- Keeps fingers and spatter out of the gears behind a welding table's cradle, and carries the plate of a current brush.
- Datum: x and y from the table's axis, y backwards; z from the top of the cradle's top plate.
- Top plate: 12 thick, rear edge at y 235, from x −202 to 181.5. Ahead of y 150 it widens to x 202. M5 screws enter its rear edge at x −184, −56 and 72, z −6.
- Cradle back: rear face at y 117. Left side plate: x −214 to −202, ends at y 150.
- A 2 mm floor sheet closes the bottom, z −65 to −63.
- Gear: radius 193.5. Pinion: radius 25.5 at (−121.4, 175). Both within z −53 to −19.
- Brush plate: outside, on M6 screws at x −22.5 and 18.5, z −30; pushes 20 N.
- 300 yearly.

Three sides have to be closed, so one strip of 2 mm DC01 is laser cut and folded twice into a U. The corners then need no welds.

The rear wall lies against the top plate's edge and clears the pinion by 34 mm. It takes three 5.5 mm holes for the M5 screws and two 6.6 mm holes for the brush plate. The guard is 65 mm high, from the top plate's upper face to the bottom of the floor sheet.

The two legs differ. The left one stops at y 150.5, half a millimetre behind the side plate. The right one goes on to the cradle back at y 117, and there the top plate is wider than the guard. Its upper edge is cut down by 12.5 mm over that stretch, so it slides under the plate with 0.5 mm of play.

The part in CadQuery (millimetres):

```python
"""Rear guard. z = 0 is its lower edge, 65 below the brief's datum; the constants give heights from the floor."""

import cadquery as cq

SIDES = (-1, 1)  # left, right
CLEAR = {3: 3.4, 4: 4.5, 5: 5.5, 6: 6.6, 8: 9, 10: 11, 12: 13.5, 16: 17.5}  # ISO 273 medium
PLATE = 12
COVER_T = 2
CRADLE_HALF = 214
CHEEK_REAR = 150
CRADLE_TOP = 563
CRADLE_REAR = 117
CRADLE_IN = CRADLE_HALF - PLATE
GUARD_LEFT, GUARD_RIGHT, GUARD_REAR, GUARD_BOTTOM = -CRADLE_IN - COVER_T, 184, 237, 498
GUARD_SCREWS = [(72 - 128 * k, CRADLE_TOP - PLATE / 2) for k in range(3)]
GUARD_PLAY = 0.5
INSULATOR_X = -2
INSULATOR_SCREW_Z = 533
INSULATOR_SCREW_XS = [INSULATOR_X + s * 20.5 for s in SIDES]


def holes(points, d):
    """Cutters through the rear wall at points (x, z)."""
    return (
        cq.Workplane("XZ", origin=(0, GUARD_REAR, 0))
        .pushPoints(points)
        .circle(d / 2)
        .extrude(COVER_T)
    )


line = [(GUARD_RIGHT, CRADLE_REAR), (GUARD_RIGHT, GUARD_REAR), (GUARD_LEFT, GUARD_REAR), (GUARD_LEFT, CHEEK_REAR + GUARD_PLAY)]
inner = [
    (GUARD_LEFT + COVER_T, CHEEK_REAR + GUARD_PLAY),
    (GUARD_LEFT + COVER_T, GUARD_REAR - COVER_T),
    (GUARD_RIGHT - COVER_T, GUARD_REAR - COVER_T),
    (GUARD_RIGHT - COVER_T, CRADLE_REAR),
]
high = CRADLE_TOP - GUARD_BOTTOM

# bent sheet: inner bend radius COVER_T, outer 2 * COVER_T
guard = (
    cq.Workplane("XY")
    .polyline(line + inner)
    .close()
    .extrude(high)
    .edges("|Z")
    .edges(">>Y[-2]")
    .fillet(COVER_T)
    .edges("|Z")
    .edges(">Y")
    .fillet(2 * COVER_T)
)

# under the cradle's top
notch = cq.Workplane("XY").box(
    GUARD_RIGHT,
    CHEEK_REAR + GUARD_PLAY - CRADLE_REAR,
    PLATE + GUARD_PLAY,
    centered=False,
).translate((0, CRADLE_REAR, high - PLATE - GUARD_PLAY))

result = (
    guard.cut(notch)
    .cut(holes([(x, z - GUARD_BOTTOM) for x, z in GUARD_SCREWS], CLEAR[5]))
    .cut(holes([(x, INSULATOR_SCREW_Z - GUARD_BOTTOM) for x in INSULATOR_SCREW_XS], CLEAR[6]))
)
```
